A fan tray must not let air back when its fan stops. This frame seats sixteen hanging slats between the fan and the tray's face. Datum: the seat plane, at the fan's axis; "ahead" is towards the face.

- Slats: two banks centred at x = ±50.25, eight rows at 22.5 mm, top pivot at z = 85.5. Each has a 2.4 mm spine 90.5 mm long, on the seat plane. The blade is 85.1 mm wide and reaches 17.5 mm below the axis, its back on the seat plane.
- Open, at 75°, each slat's lugs need an edge on the seat plane, 2.5 mm above its axis.
- A flat steel plate, the retainer, lies 1.4 mm ahead. It has a window 87.3 x 183 mm before each bank, for the air and the open slats, and covers the ends of the spines.
- Fan plate: 22.4 mm behind, with a 148 mm opening and a foam strip, 4 mm wide, 2 mm thick when squeezed.
- Six 4.2 mm posts pass through at (0, ±86.5) and (±100.5, ±57).
- Room: 225 x 190 mm.
- UL 94 V-0; 4,000 a year.

Sixteen pivots, seats and stops in one piece call for moulding, here in V-0 PC-ABS. The tool parts at the seat plane. The pivot grooves, 2.8 mm wide, open to the front, so they need no slides and the slats simply drop in. Their ends are walled and leave a spine 0.3 mm each way.

Bars 4 mm high part the ports. The lower edge of each is the open stop for the slat below it, and its front is the seat for the blade above. Ledges 1.5 mm wide lie behind the blades' ends and narrow the leak there. A 14 mm upright halves the bars' span, with ribs 7 mm deep behind it.

A skirt runs 20.4 mm back to the foam, with a 2.4 mm wall and 1° of draft. It gives the air from the round opening room to spread over all the ports. Eyes with 4.6 mm holes locate the frame on the posts without clamping it.

The model, in CadQuery:

```python
"""Shutter frame. Here y is up (the brief's z) and z runs towards the face. z = 0 is the seat on which the slats close; the skirt behind it spreads the fan's air over all ports"""

import cadquery as cq

T = 1.2
PLATE_Y = 45.5
FAN_Y = PLATE_Y + T
SLAT_PITCH = 22.5
SLAT_ROWS = 8
BAR, BAR_T, WALL, RIB_D, DRAFT = 4, 2.6, 2.4, 7, 1
UPRIGHT, PORT_W, PORT_H = 14, 86.5, SLAT_PITCH - BAR
PORT_X = (UPRIGHT + PORT_W) / 2
PORTS = [(s * PORT_X, (k - (SLAT_ROWS - 1) / 2) * SLAT_PITCH) for s in (-1, 1) for k in range(SLAT_ROWS)]
PIN_L = 2
END_PLAY = 0.3
NOTCH = 2.8
LAND = 3.8
PIVOT_DROP = 2.5
LEDGE, LEDGE_GAP = 1.5, 0.2  # ledges lie behind a shut blade's ends, and a lip behind its spine
OPENING = (PORT_W - 2 * LEDGE, PORT_H - PIVOT_DROP)
OPENINGS = [(x, z - PIVOT_DROP / 2) for x, z in PORTS]
SHUTTER_POST_L = 25  # steel standoffs take the screws' load past the plastic
GASKET_T = 3
GASKET_SQUEEZE = 1
SEAT_Y = FAN_Y - SHUTTER_POST_L + NOTCH / 2
PIVOTS = [(x, z + PORT_H / 2 - PIVOT_DROP) for x, z in PORTS]
FRAME_W, FRAME_H, FRAME_D = UPRIGHT + 2 * (PORT_W + LAND), SLAT_ROWS * SLAT_PITCH + BAR, PLATE_Y - SEAT_Y - GASKET_T + GASKET_SQUEEZE
FRAME_BOLTS = [(0, 86.5), (0, -86.5), *((sx * 100.5, sz * 57) for sx in (-1, 1) for sz in (-1, 1))]
EYE_D = 9
EYE_HOLE = 4.6


def notches():
    """The room of each slat: a groove for its spine, walled at both ends and open to the front, where the retainer shuts it."""
    return (
        cq.Workplane("XY")
        .pushPoints(PIVOTS)
        .box(PORT_W + 2 * (PIN_L + END_PLAY), NOTCH, NOTCH)
        .pushPoints(PIVOTS)
        .box(PORT_W, PIVOT_DROP, NOTCH, centered=(True, False, True))
        .pushPoints(PORTS)
        .box(PORT_W, PORT_H, 2 * LEDGE_GAP)
        .pushPoints(OPENINGS)
        .box(*OPENING, NOTCH)
    )


# the skirt's wall thins towards the back on both of its sides
cavity = (
    cq.Workplane("XY")
    .placeSketch(cq.Sketch().rect(FRAME_W - 2 * WALL, FRAME_H - 2 * WALL).vertices().fillet(1))
    .extrude(-FRAME_D, taper=-DRAFT)
)
skirt = cq.Workplane("XY").rect(FRAME_W, FRAME_H).extrude(-FRAME_D, taper=DRAFT).cut(cavity)

ribs = (
    cq.Workplane("XY")
    .rarray(UPRIGHT - WALL, 1, 2, 1)
    .rect(WALL, FRAME_H - WALL)
    .extrude(-RIB_D, taper=DRAFT)
)

grille = (
    cq.Workplane("XY")
    .rect(FRAME_W - WALL, FRAME_H - WALL)
    .pushPoints(OPENINGS)
    .rect(*OPENING)
    .extrude(-BAR_T)
)

frame = (
    skirt.union(ribs)
    .union(grille)
    .pushPoints(FRAME_BOLTS)
    .circle(EYE_D / 2)
    .extrude(-BAR_T)
    .pushPoints(FRAME_BOLTS)
    .circle(EYE_HOLE / 2)
    .cutBlind(-BAR_T)
    .pushPoints([(s * PORT_X + e * (PORT_W + LAND) / 2, 0) for s in (-1, 1) for e in (-1, 1)])
    .rect(LAND, FRAME_H)
    .extrude(NOTCH / 2)
    .cut(notches())
)

result = frame
```
